- Purpose: drive a robot's swing arms through a friction clutch, and slip when an arm lands hard.
- Datum: the middle plane of the teeth, on the arm shaft's axis.
- Driving gear: hardened steel, module 1, 30 teeth, 20°, 6 mm wide, centred on the same plane, 30 mm away. Ratio 1:1.
- Clutch hub: a 14 mm seat on which this part must turn when it slips.
- Two dry friction linings, 25 mm outside diameter, press on it from both sides, 3 mm from the middle plane.
- Slip torque: 6 N m. It must stay there, so nothing thrown off the teeth may reach the linings.
- Motion: up to 60° a second, back and forth.
- 40 a year.

Grease would spoil the linings, so these teeth run on a bonded MoS2 film. A collar on each face also shuts the linings off from the mesh. Each collar is 2.5 mm long and bored 25.4 mm, which leaves 0.2 mm round the lining. Its outside is 27.3 mm, just under the teeth's root circle of 27.5 mm, so the hob runs out over it.

At the slip torque the teeth carry 6/0.015 = 400 N. That gives 400/(6 × 0.36) = 185 MPa at the root and about 1,000 MPa on the flanks. The gear is therefore C45, turned, hobbed and hardened.

The 14 mm bore and the two recessed faces are ground, as the slip torque depends on flat faces that run true. There is no keyway, because the linings alone carry the torque. Phosphating gives the dry film a base to hold to.

The model, in CadQuery:

```python
"""Clutch gear. It is gripped between the slip hub's linings, and slips at 6 N m when a flipper lands hard.
Its teeth run on a bonded MoS2 film and are never greased; its collars shut the linings off from the mesh.
Z runs along the arm shaft; the middle plane of the teeth lies at z = 40.5."""

from math import acos, cos, degrees, pi, radians, sin, sqrt
import cadquery as cq

LEAD_IN = 0.3
GEAR_Y = 37.5
GEAR_W = 6
MODULE = 1
GEAR_TEETH = 30
BACKLASH = 0.1
GEAR_CENTRES, GEAR_TIP_D = MODULE * GEAR_TEETH, MODULE * (GEAR_TEETH + 2)
CLUTCH_SEAT_D = 14
SHROUD_D, SHROUD_BORE, SHROUD_L = 27.3, 25.4, 2.5  # a collar on each face of the clutch gear covers the lining's rim


def polar(radius, angle):
    return (radius * cos(radians(angle)), radius * sin(radians(angle)))


def stepped(steps, lead_in=LEAD_IN, inside=False):
    """(radius, station) points along lands (diameter, from, to), with a lead-in on the outer corner of each step."""
    points = [(d / 2, z) for d, *ends in steps for z in ends]
    way, out = -1 if inside else 1, []
    for k, (r, z) in enumerate(points):
        start = k % 2 == 0
        neighbour = k - 1 if start else k + 1
        rise = way * (r - points[neighbour][0]) if 0 <= neighbour < len(points) else 1
        if rise < 1.5 * lead_in:
            out.append((r, z))
        else:
            edge = [(r - way * lead_in, z), (r, z + (lead_in if start else -lead_in))]
            out += edge if start else edge[::-1]
    return out


def turned(outside, inside):
    points = stepped(outside) + stepped(inside, inside=True)[::-1]
    return cq.Workplane("XZ").polyline(points).close().revolve(360, (0, 0, 0), (0, 1, 0))


def gear_outline(sketch):
    """Draw the closed outline of the teeth on a workplane."""
    pitch_r, tip_r = GEAR_CENTRES / 2, GEAR_TIP_D / 2
    base_r, root_r = pitch_r * cos(radians(20)), pitch_r - 1.25 * MODULE
    involute = lambda r: sqrt((r / base_r) ** 2 - 1) - acos(base_r / r)
    half = lambda r: degrees((pi * MODULE / 2 - BACKLASH) / (2 * pitch_r) + involute(pitch_r) - involute(r))
    middle_r = base_r + (tip_r - base_r) * 0.4
    step = 360 / GEAR_TEETH
    sketch = sketch.moveTo(*polar(root_r, -half(base_r)))
    for k in range(GEAR_TEETH):
        at = k * step
        sketch = (
            sketch.lineTo(*polar(base_r, at - half(base_r)))
            .threePointArc(polar(middle_r, at - half(middle_r)), polar(tip_r, at - half(tip_r)))
            .lineTo(*polar(tip_r, at + half(tip_r)))
            .threePointArc(polar(middle_r, at + half(middle_r)), polar(base_r, at + half(base_r)))
            .lineTo(*polar(root_r, at + half(base_r)))
        )
        if k < GEAR_TEETH - 1:
            sketch = sketch.lineTo(*polar(root_r, at + step - half(base_r)))
    return sketch.close()


def tooth_gaps(start):
    disc = cq.Workplane("XY", origin=(0, 0, start)).circle(GEAR_TIP_D / 2 + MODULE)
    return gear_outline(disc).extrude(GEAR_W)


CLUTCH_GEAR_LANDS = [(GEAR_Y - SHROUD_L, GEAR_Y), (GEAR_Y, GEAR_Y + GEAR_W), (GEAR_Y + GEAR_W, GEAR_Y + GEAR_W + SHROUD_L)]
CLUTCH_GEAR_OUTSIDE, CLUTCH_GEAR_INSIDE = [[(d, *land) for d, land in zip((collar, middle, collar), CLUTCH_GEAR_LANDS)]
                                           for collar, middle in ((SHROUD_D, GEAR_TIP_D), (SHROUD_BORE, CLUTCH_SEAT_D))]

result = turned(CLUTCH_GEAR_OUTSIDE, CLUTCH_GEAR_INSIDE).cut(tooth_gaps(GEAR_Y))
```
